This part turns the camera ball of a pipe crawler up and down, carries one side of it, and lets the camera's cable out. Distances run outward from the ball's flat face along the tilt axis.

The ball has a 6 mm bore. An idler of 18 teeth, module 0.5, runs 16.5 mm from the axis, and the ball must turn 18/48 as fast as it does. A side plate stands at 3 mm, with a 4 × 9 × 4 mm bearing in it from 3 to 7 mm. The cable is 1 mm thick in a 2.16 mm sleeve, and bends away just beyond the bearing seat.

Torque is 0.12 N m in use and 0.25 N m when the motor stalls against the end stop. It runs under a sealed dome with a little grease. 200 a year.

The ratio asks for 48 teeth, and (48 + 18) × 0.5 / 2 gives the 16.5 mm centres. Gear, spigot and journal are one piece, so the teeth run true to the bearing. I turn it from brass C360 and hob the teeth. Brass cuts cleanly at this size.

The teeth are 2.6 mm wide and lie against the ball, 0.4 mm short of the side plate. At stall they carry 0.25 / 0.012 = 21 N, about 21 / (2.6 × 0.5 × 0.4) = 40 MPa at the root.

A spigot 3 mm long and 6.03 mm across presses into the ball and passes the torque. On the other side a 5.5 mm shoulder meets only the bearing's inner ring.

The 2.2 mm bore for the sleeve leaves 0.9 mm of wall in the 3.98 mm journal. The journal stops at 6.2 mm, 0.8 mm inside the bearing's outer face, which gives the cable room to start its bend.

The part in FreeCAD (millimetres):

```python
"""Tilt gear. With the hollow trunnion through which the camera's lead passes; z runs outward along the tilt axis from the ball's centre, and the ball's flat face lies on z = 10.3."""

import math
import FreeCAD as App
import Part
from FreeCAD import Vector

PRESS = 0.03  # on a pressed shaft's diameter
BOND = 0.02  # off the journal's diameter, so that it slides into the bearing
FINE_MODULE = 0.5
ROLL_TEETH = 48
FINE_BACKLASH = 0.05
CORE_HALF = 13.3
BALL_LEFT = 10.3
TRUNNION_D = 4
TRUNNION_BORE = 2.2
TRUNNION_SHOULDER_D = 5.5
TILT_SPIGOT = (6, 3)
TILT_IDLER_W = 2.6
TRUNNION_END = 16.5
CHAMFER = 0.3


def sin(angle):
    return math.sin(math.radians(angle))


def cos(angle):
    return math.cos(math.radians(angle))


def polar(radius, angle, z=0):
    return Vector(radius * cos(angle), radius * sin(angle), z)


def post(d, length, start=0):
    """A cylinder on the z axis."""
    return Part.makeCylinder(d / 2, length, Vector(0, 0, start))


def flank(module, teeth, backlash, addendum=1.0, dedendum=1.25):
    """Radius and angle from the tooth's middle along a 20 degree involute: root, start of the involute, middle, tip."""
    pitch = module * teeth / 2
    base, root, tip = pitch * cos(20), pitch - dedendum * module, pitch + addendum * module
    involute = lambda r: math.sqrt((r / base) ** 2 - 1) - math.acos(base / r)
    half = lambda r: math.degrees((math.pi * module / 2 - backlash) / (2 * pitch) + involute(pitch) - involute(max(r, base)))
    start = max(base, root + 0.2 * module)
    return [(root, half(root) + math.degrees(0.15 * module / root))] + [(r, half(r)) for r in (start, (start + tip) / 2, tip)]


def gear_outline(module, teeth, backlash, z=0):
    """Spur teeth, the first on +x."""
    root, start, middle, tip = flank(module, teeth, backlash)
    step = 360 / teeth
    edges = []
    for k in range(teeth):
        low = [polar(r, k * step - a, z) for r, a in (root, start, middle, tip)]
        high = [polar(r, k * step + a, z) for r, a in (root, start, middle, tip)]
        next_root = polar(root[0], (k + 1) * step - root[1], z)
        edges += [
            Part.LineSegment(low[0], low[1]).toShape(),
            Part.Arc(low[1], low[2], low[3]).toShape(),
            Part.Arc(low[3], polar(tip[0], k * step, z), high[3]).toShape(),
            Part.Arc(high[3], high[2], high[1]).toShape(),
            Part.LineSegment(high[1], high[0]).toShape(),
            Part.Arc(high[0], polar(root[0], (k + 0.5) * step, z), next_root).toShape(),
        ]
    return Part.Face(Part.Wire(edges))


spigot_d, spigot_l = TILT_SPIGOT
start, teeth_end, end = BALL_LEFT - spigot_l, BALL_LEFT + TILT_IDLER_W, TRUNNION_END
spigot_r, trunnion_r = (spigot_d + PRESS) / 2, (TRUNNION_D - BOND) / 2

gear = gear_outline(FINE_MODULE, ROLL_TEETH, FINE_BACKLASH, BALL_LEFT).extrude(Vector(0, 0, teeth_end - BALL_LEFT))
gear = gear.multiFuse([
    Part.makeCone(spigot_r - CHAMFER, spigot_r, CHAMFER, Vector(0, 0, start)),
    post(2 * spigot_r, spigot_l - CHAMFER, start + CHAMFER),
    post(TRUNNION_SHOULDER_D, CORE_HALF - teeth_end, teeth_end),
    post(2 * trunnion_r, end - CHAMFER - CORE_HALF, CORE_HALF),
    Part.makeCone(trunnion_r, trunnion_r - CHAMFER, CHAMFER, Vector(0, 0, end - CHAMFER)),
]).removeSplitter()
gear = gear.cut(post(TRUNNION_BORE, end + 1)).removeSplitter()

result = gear
Part.show(result)
```
